A servo motor stands shaft down on a robot's wrist and drives a strain-wave gear set in the housing below. We need the piece between motor and housing, which also closes the grease room at the top.

Heights are from the housing's top face. The gear set's outer ring is 70 mm across and stands 2.8 proud; its screw heads reach 5.8. The wave generator's hub, 24 across, ends at 7.5 and must seat against the motor shaft's shoulder, which is 12.5 below the motor's face. The motor has a 60 mm square flange, a 50 mm pilot 3 high, and four M4 screws on a 70 mm circle at 45 degrees. The housing offers four M5 threads on an 86 mm circle, at 20, 160, 200 and 340 degrees, and room for 106 mm across.

The motor weighs 1.6 kg and reacts with about 2 N m. Three hundred a year, please.

The height follows from the shaft: 7.5 + 12.5 = 20 mm. With that, the wave generator sits at its right depth with no spacer.

The load is small, so I turn the piece from 6061 aluminium bar and drill it. Turning both registers on one axis keeps the motor in line with the gear set, which matters more here than strength.

Underneath, a recess of 70 mm, 6.5 deep, fits over the proud gear ring and clears its screw heads by 0.7. On top, a 50 mm seat, 4 deep, takes the motor's pilot. A 30 mm bore between them lets the 24 mm hub through and leaves a web of 9.5 mm.

The outside is 98 mm, which leaves 3.25 mm of metal beyond the M5 holes. Those stand outside the motor's square, so a key reaches them with the motor in place. The M4 threads are blind, 10 deep, and their drill points stop just short of the recess, so no grease climbs the screws. Both faces are plain and are set in liquid gasket at assembly; the motor's own shaft seal closes the bore.

The model, in OpenSCAD:

```openscad
// Motor adapter.

$fn = 96;
eps = 0.01;

LEAD_IN = 0.5;
PITCH_M4 = 0.7;
CLEARANCE_M5 = 5.5;
DRILL_POINT = 140;
THREAD_J4_MOTOR = 10;

J4_MOTOR_PILOT = 50;
J4_MOTOR_PILOT_HIGH = 3;
J4_MOTOR_HOLES_R = 35;
J4_MOTOR_HOLES = [45, 135, 225, 315];
J4_MOTOR_SCREW = 4;

WAVE_OUTSIDE = 70;

ADAPTER_OUTSIDE = 98;
ADAPTER_HIGH = 20;
ADAPTER_RECESS = 6.5;
ADAPTER_BORE = 30;
ADAPTER_HOLES_R = 43;
ADAPTER_HOLES = [20, 160, 200, 340];

function point_depth(d) = d / 2 / tan(DRILL_POINT / 2);

// A blind thread below z = 0, drilled three pitches deeper.
module tapped_hole(d, pitch, depth) {
    core = d - pitch;
    drilled = depth + 3 * pitch;
    rotate_extrude()
        polygon([
            [0, 1], [d / 2, 1], [d / 2, -depth], [core / 2, -depth],
            [core / 2, -drilled], [0, -drilled - point_depth(core)]
        ]);
}

module motor_adapter() {
    outside = ADAPTER_OUTSIDE / 2;
    pilot = J4_MOTOR_PILOT / 2;
    bore = ADAPTER_BORE / 2;
    recess = WAVE_OUTSIDE / 2;
    seat = ADAPTER_HIGH - J4_MOTOR_PILOT_HIGH - 1;
    rotate_extrude($fn = 192)
        polygon([
            [outside - 0.5, 0], [outside, 0.5],
            [outside, ADAPTER_HIGH - 1], [outside - 1, ADAPTER_HIGH],
            [pilot + LEAD_IN, ADAPTER_HIGH], [pilot, ADAPTER_HIGH - LEAD_IN],
            [pilot, seat], [bore, seat],
            [bore, ADAPTER_RECESS], [recess, ADAPTER_RECESS],
            [recess, LEAD_IN], [recess + LEAD_IN, 0]
        ]);
}

difference() {
    motor_adapter();
    for (a = ADAPTER_HOLES)
        rotate([0, 0, a])
            translate([ADAPTER_HOLES_R, 0, -eps])
                cylinder(d = CLEARANCE_M5, h = ADAPTER_HIGH + 2 * eps);
    for (a = J4_MOTOR_HOLES)
        rotate([0, 0, a])
            translate([J4_MOTOR_HOLES_R, 0, ADAPTER_HIGH])
                tapped_hole(J4_MOTOR_SCREW, PITCH_M4, THREAD_J4_MOTOR);
}
```
